We need the tie that holds the two jaw pivots of a hand bolt cutter together on the side facing the user. Take the point midway between the pivots as datum. Two bolts with 9.92 mm shanks pass through at 19.5 mm either side of it. A serrated washer, 18 mm across, is clamped on the outer face round each bolt. The inner face rests on the bushes, and the jaws slide past it with 0.1 mm of play.

In a cut the bolts are forced apart, and this tie takes 11.5 kN of that. An 8 mm rod lies centred 21 mm ahead of the datum and must stay clear. Behind the bolts the jaw tails open and close like scissors; cover that gap to at least 25 mm behind the datum. The tool is used in rain and oiled now and then. Quantity: 20,000 a year.

The load is plain tension between two holes, so a flat plate does the job. C45, 5 mm thick, is blanked and pierced. The 10 mm holes are reamed, because their spacing sets the pivots. The plate is then blackened.

The main part is 25 mm wide. That leaves 3.5 mm of plate beyond the washer on each side, and 15 × 5 mm of metal across a hole: 11,500/75 = 153 MPa, without counting the cover. Its front edge is 12.5 mm ahead of the datum, while the rod begins at 17 mm. The ends are slightly crowned and leave about 6.7 mm of metal beyond each hole.

The cover is an apron in one piece with the plate and reaches 29.5 mm behind the datum. It is milled down to 4 mm, with a 2 mm round along its end. The outer rim of the main part has a 0.4 mm radius.

The model, in FreeCAD:

```python
"""Front strap."""

import math

import FreeCAD as App
import Part
from FreeCAD import Vector

BOLT_Y = 19.5                      # jaw bolts, either side of the middle
STRAP_T, APRON_STEP = 5, 1
STRAP_W, STRAP_RIM_R = 25, 0.4
STRAP_END = [(-STRAP_W / 2, 29.5, 3.5), (0, 32, 40), (STRAP_W / 2, 29.5, 3.5)]
APRON_X, APRON_R = 29.5, 2
APRON = [(15, 21.5, 7), (APRON_X, 18.5, 3)]
SHANK_D = 10


def strap_corners(half):
    return half + [(x, -y, r) for x, y, r in half[::-1]]


def corner_arc(before, corner, after):
    """Start, middle and end of the arc that rounds a corner (x, y, r)."""
    x, y, r = corner
    p = Vector(x, y, 0)
    u = (Vector(*before[:2]) - p).normalize()
    v = (Vector(*after[:2]) - p).normalize()
    half_angle = u.getAngle(v) / 2
    run = r / math.tan(half_angle)
    middle = p + (u + v).normalize() * (r / math.sin(half_angle) - r)
    return p + u * run, middle, p + v * run


def strap_plate(half):
    corners = strap_corners(half)
    arcs = [corner_arc(corners[i - 1], c, corners[(i + 1) % len(corners)])
            for i, c in enumerate(corners)]
    outline = []
    for i, (start, middle, end) in enumerate(arcs):
        next_start = arcs[(i + 1) % len(arcs)][0]
        outline.append(Part.Arc(start, middle, end).toShape())
        outline.append(Part.makeLine(end, next_start))
    plate = Part.Face(Part.Wire(outline)).extrude(Vector(0, 0, STRAP_T))
    rim = [e for e in plate.Edges if e.BoundBox.ZMin > STRAP_T / 2]
    plate = plate.makeFillet(STRAP_RIM_R, rim)
    for y in (BOLT_Y, -BOLT_Y):
        plate = plate.cut(Part.makeCylinder(SHANK_D / 2, STRAP_T, Vector(0, y, 0)))
    return plate


# the apron lies lower and ends in a round
apron_top = STRAP_T - APRON_STEP
side_y = -2 * BOLT_Y
round_start = Vector(APRON_X, side_y, apron_top - APRON_R)
round_middle = Vector(APRON_X - APRON_R + APRON_R * math.sqrt(0.5), side_y,
                      apron_top - APRON_R + APRON_R * math.sqrt(0.5))
round_end = Vector(APRON_X - APRON_R, side_y, apron_top)
profile = Part.makePolygon([
    round_end,
    Vector(STRAP_W / 2, side_y, apron_top),
    Vector(STRAP_W / 2, side_y, STRAP_T),
    Vector(-STRAP_W, side_y, STRAP_T),
    Vector(-STRAP_W, side_y, 0),
    Vector(APRON_X, side_y, 0),
    round_start,
]).Edges
profile.append(Part.Arc(round_start, round_middle, round_end).toShape())
side = Part.Face(Part.Wire(profile)).extrude(Vector(0, 4 * BOLT_Y, 0))

result = strap_plate(STRAP_END + APRON).common(side)
Part.show(result)
```
